A motor in a powered knee hangs between two fork prongs and rocks through up to 27 degrees in use; one of these pins carries it on each side. Measured outward from the flat face of the motor's ear, the ear is 6 mm thick behind that face and has a 9 mm bore. The prong holds a flanged polymer bush, 12.04 mm in bore, which reaches from 0.1 to 7.1 mm, flush with the prong's outer face. Behind the ear 12 mm are free along the axis. The motor's thrust reaches 5 kN, shared by both sides, so each pin sees 2.5 kN across its axis. The prong must not slide off outward. There is no lubrication, and sweat may reach the joint. The yearly need is 20.

The pin is a stepped sleeve, specified in stainless steel 303, which machines easily. But the sulphur that makes it do so also lets salty sweat pit it, and a pitted journal wears the dry bush. Before the pin is made, the material must change to stainless steel 316, which resists sweat much better, is no weaker and can still be turned; all sizes stay.

A spigot of 8.97 mm, 5.5 mm long, fits the 9 mm ear and stays short of its inner face, so a lock nut behind it bears on the ear. An M5 screw through the pin into that nut draws the pin's shoulder against the ear and makes the two one piece. The 5.5 mm bore clears the M5 screw.

The journal is 11.96 mm in diameter, 0.08 mm under the bush. It is 7.3 mm long, which leaves 0.2 mm between the prong and the 16 mm head. The head is 2 mm thick and keeps the prong on.

Pressure on the bush is 2,500 / (12 × 7) = 30 MPa. The spigot is the weakest section: the load acts 3.6 mm from the shoulder, so bending there is 2,500 × 3.6 / 61 = 148 MPa, without counting the help of the clamped shoulder.

CAD program (FreeCAD, mm):

```python
"""Pivot pin. z = 0 at the shoulder that the through screw draws onto the ear; the head keeps the prong in place."""

import FreeCAD as App
import Part
from FreeCAD import Vector

CLEAR = {2: 2.4, 2.5: 2.9, 3: 3.4, 4: 4.5, 5: 5.5, 6: 6.6, 8: 8.4}
LEAD_IN = 0.4
ARM_OUT = 32.1
PIVOT_PIN_D = 11.96
PIVOT_PLAY = 0.2
PIVOT_HEAD_D = 16
PIVOT_HEAD_T = 2
PIVOT_SPIGOT = 8.97
PIVOT_SPIGOT_L = 5.5
EAR_X = 25


def turned(profile):
    """Revolves (radius, z) corners about Z."""
    points = [Vector(radius, 0, z) for radius, z in profile]
    face = Part.Face(Part.makePolygon(points + points[:1]))
    return face.revolve(Vector(0, 0, 0), Vector(0, 0, 1), 360)


PIVOT_PIN_L = ARM_OUT + PIVOT_PLAY - EAR_X

r, spigot, head, bore, top = PIVOT_PIN_D / 2, PIVOT_SPIGOT / 2, PIVOT_HEAD_D / 2, CLEAR[5] / 2, PIVOT_PIN_L + PIVOT_HEAD_T
pin = turned([(bore, -PIVOT_SPIGOT_L), (spigot - LEAD_IN, -PIVOT_SPIGOT_L), (spigot, LEAD_IN - PIVOT_SPIGOT_L), (spigot, 0), (r - 0.2, 0), (r, 0.2),
              (r, PIVOT_PIN_L), (head, PIVOT_PIN_L), (head, top - 0.5), (head - 0.5, top), (bore, top)])

result = pin
Part.show(result)
```
